A 16 g lithium pouch cell, 10 x 25 x 33.6 mm, must not rattle in its bay or be bruised when the toy around it drops 1 m. There is a gap of 0.8 mm above the cell, one of 0.74 mm along one long side, where the bay is 8 mm high, and one of 0.7 mm between the cell and a hard plug beneath it; one padding piece should serve all three places. The cell is changed by hand many times and slides past the side piece, and three to an aircraft makes 450,000 a year.

Three gaps within 0.1 mm of each other can share one thickness. Foam of 1.1 mm is squeezed by 27 % in the widest gap and 36 % in the narrowest, enough to hold the cell without pressing hard on the pouch.

The side gap limits the width: 7 mm fits the 8 mm height of the bay. The length is 18 mm, about half the cell's, which keeps the friction low when the cell slides out. The corners are rounded to 2 mm, so that the passing cell doesn't catch and peel them.

It is a flat outline, die-cut from sheet foam with adhesive on one side. One die then serves all three places, and the benches can't mix up the pieces.

The model, in CadQuery:

```python
"""Battery cushion."""

import cadquery as cq

CUSHION_SIZE = (18, 7, 1.1)
CUSHION_CORNER = 2

length, width, thick = CUSHION_SIZE
cushion = (
    cq.Workplane("XY")
    .box(length, width, thick, centered=(True, True, False))
    .edges("|Z")
    .fillet(CUSHION_CORNER)
)

result = cushion
```
